A small aluminium box on a nutrunner holds a torque amplifier, and its lid must keep out oil mist and dust.

- The box's top is 73 × 30 mm. A rebate 1 mm deep crosses its full width and stops 5 mm short of each end.
- The lid is flat and seats metal to metal on those two end lands. Its four screws are there too.
- Inside the rebate, the box's opening is 59 × 26 mm with 3.5 mm corners. Trimmers below are reached through it, so nothing may hang into it.
- The lid comes off now and then for adjustment, and the seal must stay with the box.

300 boxes are built a year.

The lid's seat fixes the gap at 1 mm, so the seal must be soft enough not to lift it. I use closed-cell foam 1.5 mm thick, squeezed by a third. Closed cells don't soak up oil mist as open ones would.

The outline fills the rebate at 63 × 30 mm, and the opening matches the box at 59 × 26 mm with 3.5 mm corners. That leaves a strip 2 mm wide all round. The lid's screws lie outside it on the end lands, so the strip has no holes to leak.

The sheet is self-adhesive and stays in the rebate when the lid is lifted. A laser cuts it, since 300 a year don't pay for a die.

The part in build123d (millimetres):

```python
"""Lid gasket."""

import math
from build123d import *

FOAM = 1.5
BLOCK_HEIGHT = 30
BOX_LENGTH = 73
BOX_END_WALL = 7
BOX_SIDE_WALL = 2
BOX_CORNER = 3.5
LID_LAND = 5  # the lid seats on metal at both ends of its gasket
BOARD_CENTRE = 39
POST_RADIUS = 3
POST_FILLET = 3.2
BOARD_HOLES = [(-11, -9.5), (21, 9.5)]  # M2.5
POSTS = [(BOARD_CENTRE + x, y) for x, y in BOARD_HOLES]


def gasket_outline():
    with BuildSketch() as outline:
        with Locations((BOX_LENGTH / 2, 0)):
            Rectangle(BOX_LENGTH - 2 * LID_LAND, BLOCK_HEIGHT)
    return outline.sketch


def box_room(posts=False):
    wall = BLOCK_HEIGHT / 2 - BOX_SIDE_WALL
    with BuildSketch() as room:
        with Locations((BOX_LENGTH / 2, 0)):
            RectangleRounded(BOX_LENGTH - 2 * BOX_END_WALL, 2 * wall, BOX_CORNER)
        if posts:
            for x, y in POSTS:
                with Locations((x, y + math.copysign(POST_RADIUS, y))):
                    SlotCenterToCenter(2 * POST_RADIUS, 2 * POST_RADIUS, rotation=90, mode=Mode.SUBTRACT)
            with Locations((BOX_LENGTH - BOX_END_WALL, BLOCK_HEIGHT / 2)):
                Rectangle(2 * (BOX_LENGTH - BOX_END_WALL - POSTS[1][0]), BLOCK_HEIGHT - 2 * (POSTS[1][1] - POST_RADIUS), mode=Mode.SUBTRACT)
            feet = [(POSTS[0][0] - POST_RADIUS, -wall), (POSTS[0][0] + POST_RADIUS, -wall), (POSTS[1][0] - POST_RADIUS, wall),
                    (BOX_LENGTH - BOX_END_WALL, POSTS[1][1] - POST_RADIUS)]
            fillet([v for v in room.vertices() if any(math.dist((v.X, v.Y), foot) < 0.01 for foot in feet)], POST_FILLET)
    return room.sketch


with BuildPart() as gasket:
    extrude(gasket_outline(), FOAM)
    extrude(box_room(), FOAM, mode=Mode.SUBTRACT)

result = gasket.part
```
